To check that a welding robot's torch is still true, its 1.2 mm wire tip is driven to a fixed point on top of a post and compared by eye. The point stands on a flat steel cap, 76 mm square and 6.35 mm thick, with an M8 thread right through its centre and a hollow tube below. It should rise no more than 50 mm above the cap, stay bright among spatter and fume, and come back to the same place after it has been changed; it carries no load but an occasional knock. One per robot makes 150 a year.

The eye compares this tip with a 1.2 mm wire, so the tip ends in a flat 1 mm across: fine enough to aim at, and blunter than a needle that the first touch would bend. A cone 12 mm long leads down from it to a 12 mm body, and the whole stands 38 mm above the cap.

All of it is round, so it is turned from bar. I choose stainless 303 because it cuts freely and needs no paint, which would blur the point.

The place is set by the body's flat shoulder on the cap and by the M8 thread on the axis. A 2 mm relief, 6.2 mm in diameter, lies between thread and shoulder, so the shoulder seats fully. The stud is 10 mm long and may stick out below, as the tube is hollow. There are no spanner flats. It is tightened by its round body, which is enough for a part without load.

The part in CadQuery (millimetres):

```python
"""Pointer. The point on which the wire tip is taught."""

import cadquery as cq

POINTER_RELIEF = 2
POINTER = [(0, -10), (3.2, -10), (4, -9.2), (4, -POINTER_RELIEF), (3.1, -POINTER_RELIEF), (3.1, 0), (6, 0), (6, 26), (0.5, 38), (0, 38)]

result = cq.Workplane("XZ").polyline(POINTER).close().revolve(360, (0, 0), (0, 1))
```
